Across the back of a machine cabinet, between two posts 800 mm apart, a rail separates the fixed rear panel above from a pair of locked doors below. Taking the rail's middle and outer face as datum, the panel's M5 screws enter the top at 0 and ±300 mm, 20 mm in, and two magnetic catches hang underneath on M4 screws at ±38 and ±72 mm, 27 mm in. Each door has a cam lock at ±110 mm, whose cam turns up behind the rail's inner face, 40.2 mm from the outer face, and overlaps its lowest 13 mm. The panel weighs about 10 kg, each catch pulls 40 N, and 40 rails a year are needed.

The locks decide the depth. Their cams turn 40.2 mm behind the outer face, so a rail 40 mm deep leaves 0.2 mm at nominal size. That is too little: paint of about 0.1 mm under the lock's head and again on the rail's inner face takes it all, and the tube may be 0.5 mm oversize, so a cam can jam by 0.5 mm. The doors' designer is therefore asked to fit the locks with cams cranked 2 mm inward below the rail. These turn 42.2 mm behind the outer face and leave at least 42.2 − 40.5 − 0.2 = 1.5 mm, from which the folded doors' own error can be taken too; the magnetic catches keep the doors from rattling. The rail stays 40 mm deep. Steel tube of 50 × 40 mm with a 3 mm wall, standing upright, gives that depth and welds straight to the posts. It is sawn to 800 mm and drilled.

Strength is no issue: 100 N at mid-span gives 100 × 800 / 4 / 6,200 = 3 MPa at the middle hole.

The threads are blind rivet nuts, because the inside is shut once the ends are welded. Three M5 holes of 7.1 mm lie on top and four M4 holes of 6.1 mm below, each countersunk 1 mm so that panel shims and catches sit flat on the tube.

The part in build123d (millimetres):

```python
"""Rear deck rail. The origin is the tube's centre; the outer face is y = 20, and z points up."""

from functools import cache
from build123d import *

def both(size, middle=0):
    return (middle - size, middle + size)


def row(pitch, count, middle=0):
    return [middle + pitch * (k - (count - 1) / 2) for k in range(count)]


def grid(firsts, seconds):
    return [(a, b) for a in firsts for b in seconds]


RIVET_NUT_HOLE = {4: 6.1, 5: 7.1}
WIDTH = 900
TUBE_W, TUBE_H, TUBE_WALL = 40, 50, 3
BAY_W = WIDTH - 2 * TUBE_H
PANEL_SCREWS = row(300, 3)
DOOR_T = 20
CATCH_FROM_MID = 55
CATCH_HOLES = both(17)
CATCH_D = 14
CUT = Mode.SUBTRACT
WAYS = {"+x": (1, 0, 0), "-x": (-1, 0, 0), "+y": (0, 1, 0), "-y": (0, -1, 0), "+z": (0, 0, 1), "-z": (0, 0, -1)}


def at(origin, x="+x", z="+z"):
    """A place whose own x and z point the ways given."""
    return Location(Plane(origin, x_dir=WAYS[x], z_dir=WAYS[z]))


def spots(way, level, points):
    """Places on the face at that level which looks that way; points hold the other two coordinates, in the order x, y, z."""
    k = "xyz".index(way[1])
    return [at((*p[:k], level, *p[k:]), "+y" if k == 0 else "+x", way) for p in points]


def moved(points, by):
    return [(a + by[0], b + by[1]) for a, b in points]


def each(middles, points):
    return [p for middle in middles for p in moved(points, middle)]


@cache
def turned(*profile):
    """The solid that an outline of (radius, z) sweeps about z."""
    with BuildPart() as solid:
        with BuildSketch(Plane.XZ):
            Polygon(*profile, align=None)
        revolve(axis=Axis.Z)
    return solid.part


def pattern(solid, places, mode=Mode.ADD):
    with Locations(*places):
        add(solid, mode=mode)


def tube(length):
    """Frame tube along x, its wide faces toward y."""
    with BuildSketch(Plane.YZ) as section:
        RectangleRounded(TUBE_W, TUBE_H, TUBE_WALL)
        Rectangle(TUBE_W - 2 * TUBE_WALL, TUBE_H - 2 * TUBE_WALL, mode=CUT)
    extrude(section.sketch, amount=length / 2, both=True)


def nut_holes(way, points, m):
    """For countersunk rivet nuts, in the tube's wall that looks that way."""
    r, level = RIVET_NUT_HOLE[m] / 2, (TUBE_H if way[1] == "z" else TUBE_W) / 2 * (1 if way[0] == "+" else -1)
    pattern(turned((0, 0), (r + 1, 0), (r, -1), (r, -TUBE_WALL), (0, -TUBE_WALL)), spots(way, level, points), CUT)


PANEL_NUTS = grid(PANEL_SCREWS, (0,))
CATCH_OFF = TUBE_W / 2 - DOOR_T - CATCH_D / 2
CATCH_NUTS = each(grid(both(CATCH_FROM_MID), (CATCH_OFF,)), grid(CATCH_HOLES, (0,)))

with BuildPart() as rail:
    tube(BAY_W)
    nut_holes("+z", PANEL_NUTS, 5)
    nut_holes("-z", CATCH_NUTS, 4)

result = rail.part
```
